The optical heads that measure wafer height and stage position in a stepper hang below an iron plate. Each needs a post that sets it 160 mm below the plate's face. When the air drifts by 0.1 °C, that distance may change by no more than 0.05 µm.

The plate has M12 threads, 23 mm deep. Six heads of up to 1.05 kg grip their posts' lowest 20 mm with slit collars of 36 mm bore, and are turned and set in height. Two others screw in from below by an M8 stud, 12 mm long.

The same post also stands upright under the front of the illuminator's bench, 160 mm above its seat. There it screws into an M12 thread through a 30 mm plate, and an M8 screw from above enters it by 16 mm. Allow for half the illuminator's 130 kg on one post.

Eight hang and two stand: 1200 a year.

The limit on drift chooses the material. Over 160 mm and 0.1 °C, steel grows by 160 × 12 × 10⁻⁶ × 0.1 = 0.19 µm, nearly four times what is allowed. Invar, at about 1.2 × 10⁻⁶, grows by 0.02 µm.

The post is turned from bar in two chuckings. Its 36 mm diameter fits the heads' collars, and a plain cylinder lets them turn and slide for setting. One end has an M12 stud, 18 mm long, which stays clear of the bottom of the 23 mm thread. A 3 mm undercut, 9.4 mm across, ends the thread before the shoulder, so the full face seats on the plate and holds the post square.

The other end has an M8 thread, 18 mm deep, for the bench's screw or the stud of a head; the six posts with collars leave it empty. Under the bench a post's shoulder bears at most 640 N / 905 mm² = 0.7 MPa, so one design serves all ten places.

CAD program (FreeCAD, mm):

```python
"""Sensor post. Eight carry the optical heads, and two the front of the illuminator's bench.

Drawn standing, with its shoulder at z = 0 and its stud below; the eight hang the other way up."""

import FreeCAD as App
import Part
from FreeCAD import Vector

SENSOR_POST = 160
POST_DIAMETER = 36

diameter = POST_DIAMETER
length = SENSOR_POST
tap = 8

spigot = Part.makeCylinder(6, 15, Vector(0, 0, -18))
neck = Part.makeCylinder(4.7, 3, Vector(0, 0, -3))
post = Part.makeCylinder(diameter / 2, length)
piece = post.multiFuse([neck, spigot])

depth = 2.25 * tap
piece = piece.cut(Part.makeCylinder(tap / 2, depth, Vector(0, 0, length - depth)))

result = piece.removeSplitter()
Part.show(result)
```
